Background: at the front of a soil testing rig's deck, close to the sounding rod, the crew bolts on small fittings. Two steel lugs take them, and this piece carries the lugs.

Requirements, measured forwards from the rear face of the deck's front cross tube, and sideways from the rig's centre:
- The tube is 35 mm square steel and runs across the rig. This piece goes against its underside.
- The lugs are 6 mm thick and hang below, from 17 to 61 mm forwards. Their inner faces are 80 mm to the left and right.
- The rod's axis is 85 mm forwards. Its screw point, 33.3 mm across, must pass freely.
- The fittings weigh 10 kg in all.
- Mud, rain and knocks.
- One for each rig, 60 a year.

The screw point sets the reach. Its edge comes to within 68 mm of the tube's rear face, so I stop the plate at 65 mm, which still covers the lugs' 61 mm.

A straight front edge would leave the point only 3 mm. Ordinary welding tolerances can put the tube and the plate 2 mm out each, 4 mm together, and then the point would catch under the edge as it is pulled up. So the front edge has a notch in the middle, 80 mm wide and 15 mm deep, with its corners rounded to 4 mm. That leaves 18 mm between plate and point, 14 mm with both tolerances against it, and doesn't touch the lugs' seats.

It is an S235 plate of 65 x 210 x 6 mm, laser cut and welded under the tube. The rear 35 mm lie flat on the tube, and 30 mm stand out in front, 15 mm at the notch. At 210 mm wide it reaches 19 mm past the outer face of each lug, enough for a weld on both sides.

Strength doesn't decide the thickness: 100 N at the lugs' front end bends the plate by 2.6 N m, about 2 MPa, at the tube's front face, where the notch doesn't reach. I take 6 mm because it matches the lugs, so both sides of the weld heat alike. The two outer front corners are rounded to 4 mm too, since hands work there.

CAD program (CadQuery, mm):

```python
"""Deck shelf. x runs forwards, with the tube's rear face at x = 175; y = 0 is the rig's centre, and z runs up from the plate's underside."""

import cadquery as cq

deck_tube = 35
notch_x = 210  # the tube's front face, where the deck's own notch begins
shelf_front = 240
shelf_half = 105
point_way_half, point_way_deep = 40, 15  # the notch in the shelf's front edge, clear of the screw point

half = [
    (notch_x - deck_tube, shelf_half),
    (shelf_front, shelf_half),
    (shelf_front, point_way_half),
    (shelf_front - point_way_deep, point_way_half),
]

result = (
    cq.Workplane("XY")
    .polyline(half + [(x, -y) for x, y in half[::-1]])
    .close()
    .extrude(6)
    .edges("|Z")
    .edges("not <X")
    .fillet(4)
)
```
